- Sixteen of these guide a cast iron counterweight of 74 kg up and down inside a steel column, at 33 mm/s over 1.2 m.
- Datum: the counterweight's upright centre line. The weight measures 250 x 150 mm, and the column is 276 x 176 mm inside.
- The column's bore is raw, with a weld seam, and nobody can reach it for greasing.
- Each pad has a plain hole in the weight, 20 mm across and 16 mm deep. On the narrow faces the holes lie 36 mm from the middle, and the flat ends at 63 mm.
- The upper and lower rows are 455 mm apart.
- The chain pulls 73 mm off centre, so each row takes 74 x 9.81 x 73 / 455 = 116 N, shared by two pads.
- Yearly need: 480.

Iron on a raw steel bore would scrape and rattle, and grease is ruled out. Acetal slides dry on steel and is quiet.

- **Shape:** a button with a 50 mm head and a 20 mm stem, turned from rod and parted off. 480 a year would hardly repay a mould.
- **Head 10 mm thick:** over the pads the weight measures 270 x 170 mm, which leaves 3 mm to the bore on each side. A closer fit could jam in an unmachined tube.
- **Head 50 mm across:** on the narrow faces it reaches 61 mm from the middle, just within the flat.
- **Sliding face:** 44 mm across inside a bevelled rim, which rides over unevenness. At 58 N a pad it bears 58 / 1520 = 0.04 N/mm², so wear should be slow.
- **Stem:** 20.08 mm, pressed into the 20 mm hole, with a tapered end to start it. It is 14 mm long, so the head seats before the stem bottoms.

The part in FreeCAD (millimetres):

```python
"""Guide pad, about its own axis: z = 0 is the weight's face, and z points out to the column's wall."""

import FreeCAD as App
import Part
from FreeCAD import Vector

WEIGHT_PAD_T = 10


def turned(profile):
    """Revolves a profile of (radius, place along the axis)."""
    points = [Vector(r, 0, z) for r, z in profile]
    half = Part.Face(Part.makePolygon(points + points[:1]))
    return half.revolve(Vector(0, 0, 0), Vector(0, 0, 1), 360)


button = turned([(0, -14), (9.3, -14), (10.04, -12), (10.04, 0), (25, 0), (25, WEIGHT_PAD_T - 2), (22, WEIGHT_PAD_T), (0, WEIGHT_PAD_T)])

result = button
Part.show(result)
```
